Inside a rover's wire-mesh tyre a hoop must catch the mesh before it is crushed.

- The mesh's inner face runs at 405.6 mm radius at the crown. Contact is wanted after about 82 mm of travel.
- Sixteen straps of titanium grade 2, 20 mm wide and 2 mm thick, carry the hoop from inside at 314 mm radius, evenly spaced.
- Load: three times the standing wheel load is 1360 N. The mesh takes 770, which leaves 590 N on the hoop, at worst midway between two straps.
- It must not cut the wires.
- At most 0.7 kg, as it turns with the wheel.
- Four are needed a year.

The straps stand 125 mm apart. If they were rigid, the hoop would work as a short beam between them: 590 × 125/8 = 9.2 N m. Even then a flat strip with the same metal in it, 25 by 2.6 mm, would see over 300 MPa and bend for good. As a box, 25 wide, 10 high and with 1 mm walls, the hoop would see about 43 MPa. But the thin straps give more than the box does, so it also bends as a whole ring. With no help from the straps against that bending, the moment is at most 0.24 × 590 × 319 = 45 N m, which makes about 210 MPa, and about 230 where a 3 mm hole weakens the outer wall. Grade 2 yields at 275 MPa, so the box holds.

Welding to titanium straps calls for titanium, and grade 2 is not softened by the weld. The ring weighs about 0.6 kg; in steel it would be over 1 kg.

Outside it measures 648 mm, which puts contact at 405.6 − 324 = 81.6 mm of travel. The 25 mm wide face spreads the load over several wires. Over a stone the mesh folds across its two edges, and sharp ones could cut it. So the tube's corners have a radius of 1 mm, which leaves the full wall there, and the rims of the holes in this face are deburred. For four a year, box tube is rolled to a hoop and butt-welded, without any special tool. Two 3 mm holes in the outer wall, opposite each other and drilled before any welding, keep pressure from building up while the straps are welded on. But titanium turns brittle if it is welded with air behind it, and one hole is not enough to flush the hoop. With two, argon flows in at one and out at the other during all welding.

The part in CadQuery (millimetres):

```python
"""Stop ring."""

import cadquery as cq

STOP_R, STOP_W, STOP_H, STOP_T, STOP_CORNER = 324, 25, 10, 1, 1  # box section, with corners that don't cut the mesh

middle = (STOP_R - STOP_H / 2, 0)
section = (
    cq.Sketch()
    .push([middle])
    .rect(STOP_H, STOP_W)
    .reset()
    .vertices()
    .fillet(STOP_CORNER)
    .reset()
    .push([middle])
    .rect(STOP_H - 2 * STOP_T, STOP_W - 2 * STOP_T, mode="s")
    .reset()
)

result = cq.Workplane("XZ").placeSketch(section).revolve(360, (0, 0, 0), (0, 1, 0))

for way in (-1, 1):  # argon flows through during all welding; deburr the rims
    hole = cq.Workplane("YZ", origin=(way * STOP_R, 0, 0)).circle(3 / 2).extrude(-way * 2 * STOP_T)
    result = result.cut(hole)
```
